The lower arm of a palletizing robot carries the forearm and its elbow drive; 200 a year. Datum is the shoulder axis and the shoulder reducer's output face, with the arm upright. That output is 315 mm across. The elbow axis lies 1,280 mm up; its reducer's 244 mm output bolts on 15 mm nearer the viewer. Both have eighteen M16 bolts on 200 mm. On the elbow axis, 105 mm nearer, a 60 mm pin for a crank enters 55 mm deep, and the crank turns just outside it. A gas spring pushes with 34 kN on a 40 mm pin 143 mm ahead of the shoulder, 96 mm nearer; its eye needs a 36 mm gap. Peak torques are 12.8 kN m at the shoulder, where weight adds up to 9.9, 12 at the elbow and 7 sideways. Turntable bumpers, 245 mm from the shoulder, stop the arm just past 90° forward and 45° back. The arm carries the folding elbow's bumper, 235 mm from its axis. Cables run up the far side.

Bending comes from two directions and twist with it, so the arm should be a closed box. I cast it in ductile iron with a sand core; both reducer seats are then cut in one set-up, which keeps the axes parallel.

The beam has 15 mm walls and is widest at the foot. The gas spring needs a fork there, which would open the box at its most loaded place. An 18 mm bulkhead therefore closes the beam above the fork, whose roof is arched with a 32 mm radius. A plinth adds 17 mm to the far wall. I estimate ±65 MPa there at the sideways peak, on top of the steady stress, against a yield of 320. But the swing reverses it all day, so fatigue is the measure: EN-GJS-500-7 bears about ±130 MPa at a notch, and half of that is used.

On the forward bumper, drive and weight, less the spring's help, give (12.8 + 9.9 − 4.9) / 0.245 = 73 kN. The lug that takes it stands on the plinth with a 7 mm root fillet. The head is stepped back to let the crank pass. Windows in the far wall hold the core, and a hole in the bulkhead drains most of the hollow. Its lip lies 28 mm above the lowest point, in the front corner, where water would stay while the arm is upright. An 8 mm hole through the front wall therefore drains that corner, 127 mm above the shoulder axis and in line with the gas spring. Its lower edge cuts 2 mm into the hollow's floor, so that the corner still drains if the core sits a little low.

The model, in FreeCAD:

```python
"""Lower arm.

The origin is on the shoulder axis, 90 mm beyond the shoulder reducer's output face, which lies at y = -90.
The viewer is on the -y side, the arm stands up along z, and ahead is -x.
"""

import math

import FreeCAD as App
import Part
from FreeCAD import Vector

UP = Vector(0, 0, 1)
NEAR = Vector(0, -1, 0)
FAR = Vector(0, 1, 0)
REAR = Vector(1, 0, 0)


def polar(radius, angle, centre=(0, 0)):
    return centre[0] + radius * math.cos(math.radians(angle)), centre[1] + radius * math.sin(math.radians(angle))


def bolt_circle(count, diameter, start=0, centre=(0, 0)):
    return [polar(diameter / 2, start + 360 * k / count, centre) for k in range(count)]


def four(x, y):
    return [(x, y), (-x, y), (-x, -y), (x, -y)]


def shifted(points, by):
    return [(x + by[0], y + by[1]) for x, y in points]


def radial(points, angle, centre=(0, 0)):
    """An outline given along and across a ray from the centre."""
    return [(*polar(across, angle + 90, polar(along, angle, centre)), *rest) for along, across, *rest in points]


def on_side(points, y):
    return [Vector(x, y, z) for x, z in points]


def about(x, y, radius):
    return x, y, radius, "circle"


LOWER_ARM = 1280
LINK_Y = -165
DRAFT, STOCK, LEAD_IN = 1.5, 4, 1
CLAMP_HOLE = 6.6  # castings are screwed to the machine's table
PITCH = {3: 0.5, 4: 0.7, 5: 0.8, 6: 1, 8: 1.25, 10: 1.5, 12: 1.75, 16: 2, 20: 2.5}
TAP_DRILL = {3: 2.5, 4: 3.3, 5: 4.2, 6: 5, 8: 6.8, 10: 8.5, 12: 10.2, 16: 14, 20: 17.5}
DRAIN = dict(thread=12, drill=10.5, cross=9, deep=12)  # grease outlets, beyond each reducer from its nipple
ZERO_HOLE = (8, 12)  # H7; at zero a gauge's two pins enter arm and forearm at the elbow, and one pin goes through the arm's lug into the turntable at the shoulder
BOND_FACE = (16, 1)
SHOULDER_CARRIER, ELBOW_CARRIER = 315, 244
CARRIER_BOLTS = bolt_circle(18, 200)
CARRIER_DOWEL = (0, -66)
PILOT_DEPTH = 4
CARRIER_DRAIN_R, SHOULDER_DRAIN_ANGLE, ELBOW_DRAIN_ANGLE = 69, 110, -10
DRUM_R = 205
STOP_Y = -55
STOP_ANGLES = (207, 44)
BUMPER = (40, 25)
SHOULDER_RANGE, STOP_GAP, REAR_BUMPER = (-45, 90), 0.5, (40, 15)
SHOULDER_ZERO_ANGLE = 103
BALANCER_Y = -186
BALANCER_LEVER = 143
FORK_GAP = 36
ARM_NEAR, ARM_FAR, ARM_WALL, ARM_EDGE, HEAD_R = -262, -105, 15, 14, 160
ARM_OUTLINE = [(-224, -56, 70), (-130, -80, 110), (-10, -30, 200), (108, 135, 130), (60, 340, 450), (82, 620, 3000), (94, 1090, 250),
               about(0, LOWER_ARM, HEAD_R), (-174, 1120, 500), (-186, 620, 3000), (-230, 250, 900), (-250, 20, 150)]
ARM_BEVEL, PORT_LIP = (Vector(-132, ARM_NEAR, 1120), Vector(-1, -7, 0.04)), 5  # a facet along the near face's front edge, and the port's blended rim
ARM_ROOM = [(-217, 118, 20), (78, 199, 24), (42, 340, 300), (66, 620, 3000), (75, 990, 20), (10, 1105, 20), (-158, 1105, 20), (-170, 620, 3000), (-204, 300, 300)]
ARM_ROOM_EDGE, ARM_DRAIN = 14, (-70, 115, 40, 70)  # the hole in the bulkhead carries the core and drains the hollow, but for its front corner
CORNER_DRAIN = Vector(-250, BALANCER_Y, 127)  # a hole through the front wall drains that corner; it starts clear of the wall
FOOT_PLINTH, FOOT_PLINTH_Y = [(-186, 30, 30), (84, 30, 30), (84, 165, 100), (52, 300, 40), (-166, 300, 50)], -88
HEAD_PLINTH, HEAD_PLINTH_Y, LUG_FILLET = [(-120, 985, 30), (56, 985, 40), (34, 1108, 20), (-120, 1108, 20)], -97, 7
FORK_Y, FORK_ARCH = (-240, -132), 32
FORK_OUTLINE = [(-320, -230, 40), (230, -230, 40), (230, 222, 40), (-208, 101, 40), (-216, 20, 100), (-204, -26, 16), (-320, -42, 40)]
HEAD_Y = -190
HEAD_STEP = [(-260, 1120), (20, 1120, 12), (135, 915), (260, 915), (260, 1500), (-260, 1500)]
HEAD_DISH = [(64, -10), (144, -10), (142, 44, 6), (84, 44, 20), (64, 14)]
NECK_POCKETS = [(-122, 1150, 70, 44, 135), (62, 1118, 62, 36, 80)]
HEAD_RIBS, HEAD_RECESS_D = (30, 150, 270), 108
FOOT_DISC = [about(0, 0, 174), (-215, 110, 20), (-236, -12, 40)]
SHOULDER_FACE_Y, ELBOW_FACE_Y = -90, -105
ARM_RECESS, ARM_RECESS_DEEP = [(-128, 98, 14), (-85, 55, 80), (-56, -16, 14), (15, 42, 200), (56, 134, 20), (-50, 126, 250)], 11
ARM_WINDOW = [(-100, 84, 8), (-76, 58, 60), (-51, 0, 8), (6, 48, 120), (32, 106, 14), (-46, 104, 150)]
ARM_EDGE_PAD, ARM_EDGE_PAD_Y = (-212, 200, 76, 30, 85), -92
ARM_PORT, ARM_PORT_D, GREASE_WINDOW = (-43, 591), 84, (BALANCER_Y, 55, 66, 52)
ARM_PADS, ARM_HOLES, PAD_SIZE, PAD_PITCH = [(-36, 278), (-36, 909)], [(10, 771), (38, 728), (-195, 147)], (78, 42), 40
ARM_PAD_HOLES = [spot for pad in ARM_PADS for spot in bolt_circle(2, PAD_PITCH, 0, pad)]
ARM_CORE_WINDOWS, CORE_WINDOW, ARM_STUDS = [(-30, 450), (5, 850)], (150, 76), [(-55, 570), (42, 970)]
ARM_EARTH = (-70, 640)
HEAD_RIM_Y, ELBOW_ZERO_ANGLE, ARM_LUG_R = -127, 10, (212, 280)
ELBOW_STOP_R, ELBOW_STOP_ANGLE, ELBOW_STOP_Y = 235, 260.7, -78
EYE_LENGTH = 60
PIVOT_GAP = 3
MAIN_PIVOT = dict(bore=60, socket=55, screw=12)


def side(y):
    """The upright plane at y, seen from the near side."""
    return App.Placement(Vector(0, y, 0), App.Rotation(Vector(1, 0, 0), 90))


def turned(vector, angle):
    return App.Rotation(Vector(0, 0, 1), angle).multVec(vector)


def corners(nodes, inset=0, z=0):
    """The turns of an outline: one point or the three of an arc, with the arc's centre and sweep."""
    spots, count = [Vector(n[0], n[1], z) for n in nodes], len(nodes)
    radii = [n[2] if len(n) == 4 else 0 for n in nodes]
    ways = []
    for k in range(count):
        j = (k + 1) % count
        span = spots[j] - spots[k]
        lean = math.degrees(math.asin((radii[k] - radii[j]) / span.Length))
        ways.append(turned(span.normalize(), lean))
    turns = []
    for k, node in enumerate(nodes):
        before, after = ways[k - 1], ways[k]
        inward = turned(before, 90)
        sweep = math.degrees(math.atan2(before.cross(after).z, before.dot(after)))
        if len(node) == 2:
            point = spots[k] + (inward + turned(after, 90)) * (inset / (1 + before.dot(after)))
            turns.append(([point], None, 0))
            continue
        if len(node) == 4:
            sweep %= 360
            centre = spots[k]
            start = centre - inward * node[2]
        else:
            start = spots[k] - before * (node[2] * math.tan(math.radians(abs(sweep)) / 2))
            centre = start + inward * math.copysign(node[2], sweep)
        spoke = start + inward * inset - centre
        turns.append(([centre + turned(spoke, sweep * part) for part in (0, 0.5, 1)], centre, sweep))
    return turns


def outline(nodes, inset=0, z=0):
    """A face bounded by tangents from node to node, with arcs at the corners and round the circles."""
    turns = corners(nodes, inset, z)
    edges = []
    for k, (points, centre, sweep) in enumerate(turns):
        edges.append(Part.makeLine(turns[k - 1][0][-1], points[0]))
        if len(points) == 3:
            edges.append(Part.Arc(*points).toShape())
    return Part.Face(Part.Wire(edges))


def oblong(x, y, length, wide, angle=0):
    return [about(*polar((length - wide) / 2, angle + turn, (x, y)), wide / 2) for turn in (0, 180)]


def rounded_box(x, y, length, wide, radius):
    return [(x + u, y + v, radius) for u, v in four(length / 2, wide / 2)]


def drafted(nodes, plane, depth, edge=0):
    """An outline drawn out of a plane with foundry draft, its far edge rounded."""
    inset = abs(depth) * math.tan(math.radians(DRAFT))
    root, end = corners(nodes), corners(nodes, inset, depth)
    faces = [outline(nodes), outline(nodes, inset, depth)]
    for k, (points, centre, sweep) in enumerate(root):
        a, b, c, d = root[k - 1][0][-1], points[0], end[k][0][0], end[k - 1][0][-1]
        faces.append(Part.Face(Part.makePolygon([a, b, c, d, a])))
        if len(points) == 3:
            faces.append(Part.makeLine(b, c).revolve(centre, Vector(0, 0, math.copysign(1, sweep)), abs(sweep)))
    shell = Part.Shell(faces)
    if shell.Volume < 0:
        shell.reverse()
    solid = Part.Solid(shell)
    if edge:
        solid = solid.makeFillet(edge, [e for e in solid.Edges if abs(e.CenterOfMass.z - depth) < 0.001])
    return solid.transformed(plane.toMatrix())


def prism(nodes, plane, start, depth):
    return outline(nodes, 0, start).extrude(Vector(0, 0, depth)).transformed(plane.toMatrix())


def slab(nodes, near, parting, far, edge=0):
    """A cast body between two y, drafted both ways from its parting."""
    return drafted(nodes, side(parting), parting - near, edge).fuse(drafted(nodes, side(parting), parting - far, edge))


def spun(nodes, spot, way):
    """A half section (radius, height) turned about an axis from a spot."""
    solid = outline(nodes).revolve(Vector(0, 0, 0), Vector(0, 1, 0), 360)
    return solid.transformed(App.Placement(spot, App.Rotation(Vector(0, 1, 0), way)).toMatrix())


def boss(spot, way, diameter, length, edge=0):
    cone = Part.makeCone(diameter / 2, diameter / 2 - length * math.tan(math.radians(DRAFT)), length, spot, way)
    if edge:
        end = spot + way * length
        cone = cone.makeFillet(edge, [e for e in cone.Edges if (e.CenterOfMass - end).Length < 0.001])
    return cone


def rod(spot, way, diameter, length):
    return Part.makeCylinder(diameter / 2, length, spot, way)


def drill(spots, way, *steps, lead=0, point=False):
    """Stepped holes from each spot; a step is (diameter, depth from the spot). lead chamfers the mouth, point leaves the drill's cone."""
    section, top = [(0, 0)], 0
    for diameter, depth in steps:
        section += [(diameter / 2, top), (diameter / 2, depth)]
        top = depth
    if lead:
        section[1:2] = [(steps[0][0] / 2 + lead, 0), (steps[0][0] / 2, lead)]
    section.append((0, top + 0.3 * diameter * point))
    return [spun(section, spot, way) for spot in spots]


def tap(spots, way, size, depth):
    """Blind threads, drilled three pitches deeper."""
    return drill(spots, way, (size, depth), (TAP_DRILL[size], depth + 3 * PITCH[size]))


def outlet(mouth, length):
    """A grease way from the mouth of its plug."""
    spot, way = mouth
    return drill([spot + way], way * -1, (DRAIN["thread"], DRAIN["deep"] + 1), (DRAIN["drill"], length + 1), point=True)


def zero_hole(mouth):
    spot, way = mouth
    return drill([spot + way], way * -1, (ZERO_HOLE[0], ZERO_HOLE[1] + 1), point=True)


def face_off(spot, way, diameter):
    """Takes the stock off a cast pad, down to the spot."""
    return rod(spot, way, diameter, 2 * STOCK)


def seat_frame(centre, radius, angle, y, turn):
    """A bumper's seat on a ray from a joint; its normal looks along the circle."""
    return on_side([polar(radius, angle, centre)], y)[0], on_side([polar(1, angle + turn)], 0)[0]


ELBOW_BUMPER = seat_frame((0, LOWER_ARM), ELBOW_STOP_R, ELBOW_STOP_ANGLE, ELBOW_STOP_Y, -90)


def on_rim(y, radius, angle, centre=(0, 0), parting=None):
    """The mouth of a radial hole, looking outward. A cast rim has the radius at its parting."""
    if parting is not None:
        radius -= abs(y - parting) * math.tan(math.radians(DRAFT))
    return on_side([polar(radius, angle, centre)], y)[0], on_side([polar(1, angle)], 0)[0]


SHOULDER_OUTLET = (on_side([polar(CARRIER_DRAIN_R, SHOULDER_DRAIN_ANGLE)], FORK_Y[1])[0], NEAR)
ELBOW_OUTLET = on_rim(HEAD_RIM_Y, HEAD_R, ELBOW_DRAIN_ANGLE, (0, LOWER_ARM), BALANCER_Y)
ELBOW_DRAIN = on_side([polar(CARRIER_DRAIN_R, ELBOW_DRAIN_ANGLE, (0, LOWER_ARM))], ELBOW_FACE_Y)[0]
OUTLET_LENGTHS = {"shoulder": SHOULDER_FACE_Y - FORK_Y[1] + 2, "elbow": HEAD_R - CARRIER_DRAIN_R + 3}
LUG_ZERO = on_rim(STOP_Y, ARM_LUG_R[1], SHOULDER_ZERO_ANGLE)
HEAD_ZERO = on_rim(HEAD_RIM_Y, HEAD_R, ELBOW_ZERO_ANGLE, (0, LOWER_ARM), BALANCER_Y)


def clamp_holes(points, near, far):
    return drill(on_side(points, near), FAR, (CLAMP_HOLE, far - near))


def socket_core(centre, y, way, pivot):
    """The core of a pin's socket, with its print."""
    mouth, diameter = on_side([centre], y - way.y * STOCK)[0], pivot["bore"] - 2 * STOCK
    return boss(mouth, way, diameter, pivot["socket"], 4).fuse(boss(mouth, way * -1, diameter, 25))


CRANK_FACE_Y = LINK_Y - EYE_LENGTH / 2 - PIVOT_GAP
HEAD_BOSS_Y = CRANK_FACE_Y + PIVOT_GAP
SET_SCREW_AT = Vector(-BALANCER_LEVER, -150, -36)


def stop_lug(lug, struck_y, plinth, plinth_y):
    """A lug on the far wall, blended into its plinth."""
    root = ARM_FAR - 8
    solid = drafted(plinth, side(root), root - plinth_y, 5).fuse(drafted(lug, side(plinth_y), plinth_y - struck_y - BUMPER[0] / 2, 3))
    # the plinth's top is the one face with a second wire, round the lug's root
    top = [f for f in solid.Faces if len(f.Wires) == 2][0]
    return solid.makeFillet(LUG_FILLET, min(top.Wires, key=lambda w: w.Length).Edges)


def lower_arm_body():
    arm = slab(ARM_OUTLINE, ARM_NEAR, BALANCER_Y, ARM_FAR, ARM_EDGE)
    spot, way = ARM_BEVEL
    bevel = Part.makeBox(4000, 4000, 400, Vector(-2000, -2000, 0))
    arm = arm.cut(bevel.transformed(App.Placement(spot, App.Rotation(Vector(0, 0, 1), way)).toMatrix()))
    arm = arm.cut(drafted(HEAD_STEP, side(ARM_NEAR - 1), ARM_NEAR - 1 - HEAD_Y, 5))
    arm = arm.fuse(drafted(FOOT_DISC, side(FORK_Y[1]), FORK_Y[1] - ARM_FAR - 3, 6))
    arm = arm.fuse(boss(Vector(0, ARM_FAR - 5, 0), FAR, 340, SHOULDER_FACE_Y + PILOT_DEPTH + STOCK - ARM_FAR + 5, 3))
    arm = arm.fuse(boss(Vector(0, ARM_FAR - 5, LOWER_ARM), FAR, 280, ELBOW_FACE_Y + PILOT_DEPTH + STOCK - ARM_FAR + 5, 3))
    arm = arm.fuse(boss(Vector(0, HEAD_Y + 2, LOWER_ARM), NEAR, 124, HEAD_Y + 2 - HEAD_BOSS_Y + STOCK, 3))
    arm = arm.fuse([drafted(oblong(x, z, *PAD_SIZE), side(ARM_NEAR + 2), 8, 4) for x, z in ARM_PADS])
    arm = arm.fuse(drafted(oblong(*ARM_EDGE_PAD), side(ARM_FAR - ARM_EDGE), ARM_FAR - ARM_EDGE - ARM_EDGE_PAD_Y, 3))
    arm = arm.cut(drafted(ARM_RECESS, side(ARM_NEAR - 1), -ARM_RECESS_DEEP - 1, 3))
    arm = arm.cut(socket_core((0, LOWER_ARM), HEAD_BOSS_Y, FAR, MAIN_PIVOT))
    arm = arm.cut(boss(Vector(0, ELBOW_FACE_Y + PILOT_DEPTH + STOCK, LOWER_ARM), NEAR, HEAD_RECESS_D, 27, 5))
    arm = arm.cut([drafted(oblong(*pocket), side(ARM_FAR + 1), 62, 5) for pocket in NECK_POCKETS])
    # lugs for the stops: one meets the shoulder's two bumpers, one carries the elbow's
    ahead, behind = STOP_ANGLES[0] - SHOULDER_RANGE[1] - STOP_GAP, STOP_ANGLES[1] - SHOULDER_RANGE[0] + STOP_GAP
    lug = radial([(r, REAR_BUMPER[1], 12) for r in ARM_LUG_R], behind) + radial([(r, -BUMPER[1], 12) for r in ARM_LUG_R[::-1]], ahead)
    arm = arm.fuse(stop_lug(lug, STOP_Y, FOOT_PLINTH, FOOT_PLINTH_Y))
    lug = radial(rounded_box(ELBOW_STOP_R, 28, 64, 56, 12), ELBOW_STOP_ANGLE, (0, LOWER_ARM))
    return arm.fuse(stop_lug(lug, ELBOW_STOP_Y, HEAD_PLINTH, HEAD_PLINTH_Y))


def lower_arm_room():
    """The hollow of the beam and the balancer's fork, with the windows that open it."""
    room = slab(FORK_OUTLINE, FORK_Y[0], BALANCER_Y, FORK_Y[1], FORK_ARCH)
    for y, way in zip(FORK_Y, (FAR, NEAR)):
        room = room.cut(boss(Vector(-BALANCER_LEVER, y, 0), way, 72, abs(y - BALANCER_Y) - FORK_GAP / 2, 4))
    room = room.fuse(slab(ARM_ROOM, ARM_NEAR + ARM_WALL, BALANCER_Y, ARM_FAR - ARM_WALL, ARM_ROOM_EDGE))
    room = room.fuse(rod(Vector(ARM_DRAIN[0], BALANCER_Y, ARM_DRAIN[1]), UP, *ARM_DRAIN[2:]))
    room = room.fuse([boss(Vector(-BALANCER_LEVER, BALANCER_Y, 0), way, 32, length) for way, length in ((NEAR, 105), (FAR, 64))])
    room = room.fuse(drafted(ARM_WINDOW, side(ARM_NEAR - 30), -60))
    port, lip = ARM_PORT_D / 2, ARM_PORT_D / 2 + PORT_LIP
    room = room.fuse(spun([(0, -20), (port, -20), (port, -PORT_LIP, PORT_LIP), (lip, -0.5), (lip - 1, 40), (0, 40)], on_side([ARM_PORT], ARM_NEAR)[0], NEAR))
    room = room.fuse([drafted(oblong(x, z, *CORE_WINDOW, 90), side(ARM_FAR - 20), -60) for x, z in ARM_CORE_WINDOWS])
    front = App.Placement(Vector(-200, 0, 0), App.Rotation(Vector(1, 1, 1), 120))  # x along y, y along z
    return room.fuse(prism(oblong(*GREASE_WINDOW, 90), front, 0, -70))


def lower_arm_dish():
    """The ribbed dish round the crank's boss."""
    centre = Vector(0, HEAD_Y, LOWER_ARM)
    dish = spun(HEAD_DISH, centre, FAR)
    for angle in HEAD_RIBS:
        rib = App.Placement(centre, App.Rotation(Vector(0, 1, 0), -angle))
        dish = dish.cut(prism([(60, 0), (146, 26), (146, 50), (60, 50)], rib, -14, 28))
    return dish


def lower_arm_casting():
    return lower_arm_body().cut(lower_arm_room()).cut(lower_arm_dish())


arm, elbow = lower_arm_casting(), (0, LOWER_ARM)
for centre, y, carrier in (((0, 0), SHOULDER_FACE_Y, SHOULDER_CARRIER), (elbow, ELBOW_FACE_Y, ELBOW_CARRIER)):
    arm = arm.cut(face_off(on_side([centre], y + PILOT_DEPTH)[0], FAR, carrier + 50))
    arm = arm.cut(drill(on_side([centre], y + PILOT_DEPTH), NEAR, (carrier, PILOT_DEPTH), lead=LEAD_IN))
    arm = arm.cut(tap(on_side(shifted(CARRIER_BOLTS, centre), y), NEAR, 16, 27))
    arm = arm.cut(drill(on_side(shifted([CARRIER_DOWEL], centre), y), NEAR, (10, 16), (9.8, 19)))
arm = arm.cut(face_off(Vector(0, HEAD_BOSS_Y, LOWER_ARM), NEAR, 130))
arm = arm.cut(drill(on_side([elbow], HEAD_BOSS_Y), FAR, (MAIN_PIVOT["bore"], MAIN_PIVOT["socket"]), (MAIN_PIVOT["screw"], ELBOW_FACE_Y - HEAD_BOSS_Y), lead=LEAD_IN))
arm = arm.cut(drill([Vector(-BALANCER_LEVER, ARM_NEAR, 0)], FAR, (96, 6)))
arm = arm.cut(drill([Vector(-BALANCER_LEVER, ARM_NEAR + 6, 0)], FAR, (40, 138), lead=LEAD_IN))
arm = arm.cut(tap([ELBOW_BUMPER[0]], ELBOW_BUMPER[1] * -1, 8, 16))
arm = arm.cut(drill([SET_SCREW_AT], UP, (10, 20)))
arm = arm.cut(drill([CORNER_DRAIN], REAR, (8, 55)))
arm = arm.cut(tap(on_side(ARM_PAD_HOLES, ARM_NEAR - 6), FAR, 6, 12))
arm = arm.cut(drill(on_side(ARM_PAD_HOLES[2:], ARM_NEAR), FAR, (TAP_DRILL[6], ARM_FAR - ARM_NEAR)))
arm = arm.cut(drill(on_side(ARM_HOLES, ARM_NEAR), FAR, (10, 26)))
arm = arm.cut(clamp_holes(ARM_HOLES, ARM_NEAR, ARM_FAR + 5))
arm = arm.cut(drill(on_side(ARM_STUDS, ARM_FAR), NEAR, (8, ARM_WALL + 2)))
arm = arm.cut(drill(on_side([ARM_EARTH], ARM_FAR), NEAR, BOND_FACE, (6, ARM_WALL + 2)))
arm = arm.cut(outlet(SHOULDER_OUTLET, OUTLET_LENGTHS["shoulder"]))
arm = arm.cut(outlet(ELBOW_OUTLET, OUTLET_LENGTHS["elbow"]))
arm = arm.cut(drill([ELBOW_DRAIN], NEAR, (DRAIN["cross"], ELBOW_FACE_Y - HEAD_RIM_Y)))
arm = arm.cut(drill([LUG_ZERO[0]], LUG_ZERO[1] * -1, (ZERO_HOLE[0], ARM_LUG_R[1] - DRUM_R)))
arm = arm.cut(zero_hole(HEAD_ZERO))

result = arm.removeSplitter()
Part.show(result)
```
